- A rail cart's reducer hangs by its foot under a bogie. This piece is one of two that join the foot to the bogie.
- Datum: the foot's upper face, midway between its two bolts on this side.
- Bogie: flat steel underside, 46 mm above the datum. Two 48 mm holes in it, for a socket to the slewing ring's bolts, are centred 45 mm from the datum toward the foot's side edge, at ±53 mm lengthwise. They must stay clear.
- Foot: 20 mm thick and 260 mm long, bolts M16 x 45 at ±105 mm, put in from below. Its side edge lies 20 mm outside the bolts.
- Dowel: 12 x 40 mm at +70 mm, half of it in the foot.
- The foot must line up with the axle bearings' saddles on the same bogie.
- Load on the pair: 1,200 N m about the axle, either way, and a drive of 130 kg, whose centre of mass lies about 0.2 m from the axle, on the motor's side.
- Yearly need: 120.

The gap to fill is a plain 46 mm, and the load is modest. The torque puts 1,200 / (2 x 0.210) = 2.9 kN on each bolt that pulls. The drive's 1.28 kN adds 1.28 / 4 = 0.3 kN, and its overhang 1.28 x 0.2 / (2 x 0.210) = 0.6 kN on the motor's side, so a bolt there pulls 3.8 kN at most. A solid bar does it, with no bracket to build up.

I saw 260 mm from 40 x 50 mm flat bar in S355 and weld it to the bogie. Welding pulls it out of true, so the lower face is milled afterwards, in one setting with the saddles. The 50 mm stock leaves 4 mm for that. The bogie's two socket holes come within 1 mm of the bar's outer side, so the weld on that side stops 20 mm before and after each hole's centre.

The 40 mm width puts 20 mm each side of the bolts and ends flush with the foot. M16 holes at ±105 mm are 36 mm deep. The bolts use 25 mm, and 10 mm of solid bar stays above.

All three holes are made after welding, in the same setting as the face and the saddles. The dowel hole, reamed to 12 mm and 22 mm deep, fixes the alignment together with the one in the other bar, so the reducer goes back to the same place after service.

The part in CadQuery (millimetres):

```python
"""Reducer seat. z = 0 on its machined face, which looks down in the cart."""

import cadquery as cq

BEAM_LOW = 530
FLANGE_T = 20
SEAT_PLATE_T = 30
SEAT_DEPTH = 3
BOLSTER_LOW = BEAM_LOW
RING_H = 70
RING_LOW = BOLSTER_LOW + SEAT_DEPTH - RING_H
BOGIE_TOP = RING_LOW + SEAT_DEPTH
BOGIE_WEB_H = 80
BOGIE_WEB_TOP = BOGIE_TOP - SEAT_PLATE_T
BOGIE_WEB_LOW = BOGIE_WEB_TOP - BOGIE_WEB_H
BOGIE_LOW = BOGIE_WEB_LOW - FLANGE_T
WHEEL_D = 300
AXLE_Z = WHEEL_D / 2
SHAFT_HEIGHT, FOOT, FOOT_BOLT, FOOT_BOLTS = 140, (276, 260, 20), 16, (236, 210)  # the reducer hangs by its foot, so that the couplings pass only torque
SEAT_BAR, SEAT_BAR_H, SEAT_TAP = (40, 50), BOGIE_LOW - AXLE_Z - SHAFT_HEIGHT, 36  # two bars under the bogie, faced after welding in one setting with the saddles
FOOT_DOWEL, DOWEL_Y, DOWEL_DEPTH = (12, 40), 70, 20  # one in each bar keeps the reducer in line with the axles
SIGNS = (-1, 1)
SEAT_HOLES = [(0, s * FOOT_BOLTS[1] / 2) for s in SIGNS]

bar = (
    cq.Workplane("XY", origin=(0, 0, -SEAT_BAR_H))
    .box(SEAT_BAR[0], FOOT[1], SEAT_BAR_H, centered=(True, True, False))
    .faces(">Z")
    .workplane(origin=(0, 0, 0))
    .pushPoints(SEAT_HOLES)
    .hole(FOOT_BOLT, SEAT_TAP)
    .faces(">Z")
    .workplane(origin=(0, 0, 0))
    .pushPoints([(0, DOWEL_Y)])
    .hole(FOOT_DOWEL[0], DOWEL_DEPTH + 2)
)

result = bar
```
